Coolant is poured by hand into a small 304 stainless tank under a cabinet's roof. The pipe that leads up from the tank is this part, one to a cabinet, 200 a year. The tank's top is 3 mm thick and has a 76 mm hole. The roof's upper face lies 60 mm above it, with an 88 mm hole on the same axis. A plastic screw cap closes the pipe: it has an M80 x 2 inside thread, is 19 mm deep inside, and its lower edge must stay 10 mm above the roof so that spilt coolant can't creep under it. The pipe must be easy to set square for welding.

The length follows from the stack: 60 to the roof, 10 of gap and 19 inside the cap make 89 above the tank. The cap then bottoms on the neck's rim and closes it there.

I turn it from 304 hollow bar, the tank's own metal, with an outside of 80 for the thread. That passes the roof's hole with 4 all round. The bore is 70, wide for pouring, and leaves nearly 4 mm of wall under the thread.

At the foot, a spigot of 75.8 drops into the 76 hole. It is 3 long and ends flush inside the tank, so no rim hangs down from the tank's top. The shoulder above it rests on the tank and sets the neck square before welding.

The thread runs 22 down from the top, 3 more than the cap covers, and a 1.5 chamfer helps the cap start.

The part in CadQuery (millimetres):

```python
"""Filler neck."""

import cadquery as cq

HEIGHT = 2190
CAP_Z = HEIGHT + 10
TANK = 200
TANK_T = 3
TANK_Z = 2030
NECK_D = 80
NECK_BORE = 70


def turned(*profile):
    """A round piece from its outline, (radius, z)."""
    return cq.Workplane("XZ").polyline(profile).close().revolve(360, (0, 0), (0, 1))


CAP_DEEP = 19
NECK_L, NECK_SPIGOT, NECK_LEAD = CAP_Z + CAP_DEEP - TANK_Z - TANK / 2, NECK_D - 4.2, 1.5

result = turned(
    (NECK_BORE / 2, -TANK_T),
    (NECK_SPIGOT / 2, -TANK_T),
    (NECK_SPIGOT / 2, 0),
    (NECK_D / 2, 0),
    (NECK_D / 2, NECK_L - NECK_LEAD),
    (NECK_D / 2 - NECK_LEAD, NECK_L),
    (NECK_BORE / 2, NECK_L),
)
```
